We need a hinge pin for a cover latch on a pool cleaner, pushed in by hand on the line with no separate fastener. It crosses two ears, each 2.9 mm thick, with 26.9 mm between them and 32.7 mm over their outer faces. The hole is 4.6 mm in the first ear and 3.7 mm in the second. Between them swings the latch, 26 mm wide, its bore 4.9 mm at the ends and 4.6 mm in the middle. The pin carries 31 N from the latch at worst, shared by both ears, and must not work its way out. It is always wet, with chlorine. 200,000 a year.

With two hole sizes the pin can only go in one way, so I give it a 4.4 mm shank and a 3.5 mm neck for the far ear. Acetal is springy, slides well and doesn't rust, and moulding gives head, shank and snap in one piece. Chlorine does attack it slowly and makes its surface brittle, so I take the copolymer, which holds out longer than the homopolymer.

A domed head, 6.5 mm across, stops at the first ear. Beyond the second ear, two barbs spread to 4.3 mm. A slit 1.4 mm wide runs 10 mm in from the tip. Pressed together by about 0.65 mm, the barbs pass the 3.7 mm hole. From head to barbs there are 33.2 mm, which leaves 0.5 mm of end play.

Each ear takes about 15.5 N. The slit's last 3 mm lie under the latch's end and weaken the pin there, so I want a pull test, on new pins and on pins aged in chlorinated water. The pin lies lengthwise in the mould's parting, gated at the head.

The model, in FreeCAD:

```python
"""Latch pin."""

import FreeCAD as App
import Part
from FreeCAD import Vector
from math import radians, sin, tan

LATCH_W, LATCH_GAP = 26, 0.5
LATCH_PIN_D = 4.4
LATCH_PIN_NECK = 3.5
EAR_T = 2.8
PIN_TIP = 3


def lean(length, draft):
    """How far a drafted wall moves in over its length."""
    return abs(length) * tan(radians(draft))


def outline(points):
    """A closed face through points of (radius, z); a third number rounds that corner."""
    corners = [Vector(0, p[0], p[1]) for p in points]
    path = []
    for i, p in enumerate(points):
        corner = corners[i]
        if len(p) == 2:
            path.append([corner])
            continue
        radius = p[2]
        u = (corners[i - 1] - corner).normalize()
        v = (corners[(i + 1) % len(corners)] - corner).normalize()
        half = u.getAngle(v) / 2
        start = corner + u * (radius / tan(half))
        middle = corner + (u + v).normalize() * (radius / sin(half) - radius)
        end = corner + v * (radius / tan(half))
        path.append([start, middle, end])
    edges = []
    for i, stop in enumerate(path):
        edges.append(Part.makeLine(path[i - 1][-1], stop[0]))
        if len(stop) == 3:
            edges.append(Part.Arc(*stop).toShape())
    return Part.Face(Part.Wire(edges))


def turned(profile):
    """Feature: a profile of (radius, z) revolved about z."""
    return outline(profile).revolve(Vector(0, 0, 0), Vector(0, 0, 1), 360)


def slot(length, width, z, height):
    """A round-ended bar along x, standing on z."""
    r = width / 2
    c = length / 2 - r
    edges = [
        Part.makeLine(Vector(-c, -r, z), Vector(c, -r, z)),
        Part.Arc(Vector(c, -r, z), Vector(c + r, 0, z), Vector(c, r, z)).toShape(),
        Part.makeLine(Vector(c, r, z), Vector(-c, r, z)),
        Part.Arc(Vector(-c, r, z), Vector(-c - r, 0, z), Vector(-c, -r, z)).toShape(),
    ]
    return Part.Face(Part.Wire(edges)).extrude(Vector(0, 0, height))


def slit(width, z0, z1, y, corner, draft):
    """Half a slit, from the middle of the pin out to y, that widens outward. Its lower corners are rounded."""
    c, out = width / 2 - corner, lean(y, draft)
    floor = Part.Face(Part.makePolygon([
        Vector(-c, 0, z0), Vector(-c, y, z0 - out), Vector(-c, y, z1), Vector(-c, 0, z1), Vector(-c, 0, z0)]))
    middle = floor.extrude(Vector(2 * c, 0, 0))
    z = z0 + corner
    wall = Part.Face(Part.makePolygon([
        Vector(c, 0, z), Vector(width / 2, 0, z), Vector(width / 2 + out, y, z), Vector(c, y, z), Vector(c, 0, z)]))
    sides = [wall.extrude(Vector(0, 0, z1 - z)),
             wall.revolve(Vector(c, 0, z), Vector(0, 1, 0), 90)]
    sides += [s.mirror(Vector(0, 0, 0), Vector(1, 0, 0)) for s in sides]
    return middle.multiFuse(sides).removeSplitter()


def snap_pin(d, neck, shank, grip, head_d, head_h, slit_w, slit_l):
    """A pin along z with a domed head under z = 0. Its split tip is necked down, so that the barbs pass what turns on the shank."""
    r, barb = neck / 2, d / 2 - 0.03
    pin = turned([(0, -head_h), (head_d * 0.3, 0.15 - head_h, head_d * 0.2), (head_d / 2, -head_h * 0.4), (head_d / 2, -0.1), (d / 2, 0), (d / 2, shank - 0.6), (r, shank),
                  (r, grip), (barb, grip + 0.03), (barb, grip + 0.6), (r - 0.2, grip + PIN_TIP - 0.2), (0, grip + PIN_TIP)])
    around = Part.makeCylinder(d, PIN_TIP, Vector(0, 0, grip))
    around = around.cut(slot(d, neck + 0.02, grip, PIN_TIP))  # pressed together, the barbs are no wider than the neck
    pin = pin.cut(around)
    tip = grip + PIN_TIP
    for side in (1, -1):
        pin = pin.cut(slit(slit_w, tip - slit_l, tip + slit_l, side * d, slit_w * 0.45, 1))
    return pin.removeSplitter()


grip = LATCH_W + 2 * (LATCH_GAP + EAR_T) + 0.6

result = snap_pin(LATCH_PIN_D, LATCH_PIN_NECK, grip - EAR_T - 0.6, grip, 6.5, 1.4, 1.4, 10)
Part.show(result)
```
